This sheet is stacked 320 deep, to 160 mm, as the core of an induction motor's rotor. It shrinks onto a 32.05 mm shaft and runs in a 70 mm stator bore with a 0.3 mm air gap, at up to 10,000 rpm. A cage of 26 aluminium bars, about 34 mm² each, is cast into the stack; its end rings cover the faces outside a 44 mm circle. The bars must skew by one stator slot, 10°, over the stack's length. The air gap field peaks at 0.75 T. At 20,000 motors a year that makes 6.4 million sheets.

Bore and gap fix the sheet at 32 and 69.4 mm; what remains is the shape of 26 slots. Each runs from 24 to 34.2 mm radius and widens from 2.4 to 4.7 mm, so the teeth stay 3.4 to 3.6 mm wide along its straight flanks. Rounded corners leave 34 mm² for the bar.

The slots are closed by a 0.5 mm bridge, which keeps the metal in during casting. At 10,000 rpm a bar presses on it with 3 N per mm of length; that bends it with less than 30 MPa, even reckoned over the full 4.7 mm.

M400-50A, 0.5 mm thick, is stamped in a progressive die. Four half-shears on a 38.5 mm circle, between bore and slots, lock the sheets together. The die turns each sheet by its share of the 10°, so the pack leaves the press skewed. Bore and rim are ground to size after casting.

The model, in CadQuery:

```python
"""Rotor lamination."""

import cadquery as cq

SHEET = 0.5
BORE_D = 70
AIR_GAP = 0.3
LOCKS = 4
LOCK_D = 2.5
LOCK_H = 0.25
ROTOR_D, CORE_BORE, BARS = BORE_D - 2 * AIR_GAP, 32, 26
ROTOR_LOCK_PCD = 38.5
BAR = [(24, -1.2), (34.2, -2.35), (34.2, 2.35), (24, 1.2)]
BAR_INNER_R, BAR_OUTER_R = 1.3, 1.6

bar = (
    cq.Workplane("XY")
    .polyline(BAR)
    .close()
    .extrude(SHEET)
    .edges("|Z and <X")
    .fillet(BAR_INNER_R)
    .edges("|Z and >X")
    .fillet(BAR_OUTER_R)
)
bars = (
    cq.Workplane("XY")
    .polarArray(0, 0, 360, BARS)
    .eachpoint(lambda loc: bar.val().moved(loc))
)

# The slugs that the die pushes half through a sheet: each leaves a pit below and stands as a peg above.
interlocks = (
    cq.Workplane("XY")
    .polarArray(ROTOR_LOCK_PCD / 2, 0, 360, LOCKS)
    .circle(LOCK_D / 2)
    .extrude(LOCK_H)
)

result = (
    cq.Workplane("XY")
    .circle(ROTOR_D / 2)
    .circle(CORE_BORE / 2)
    .extrude(SHEET)
    .cut(bars)
    .cut(interlocks)
    .union(interlocks.translate((0, 0, SHEET)))
)
```
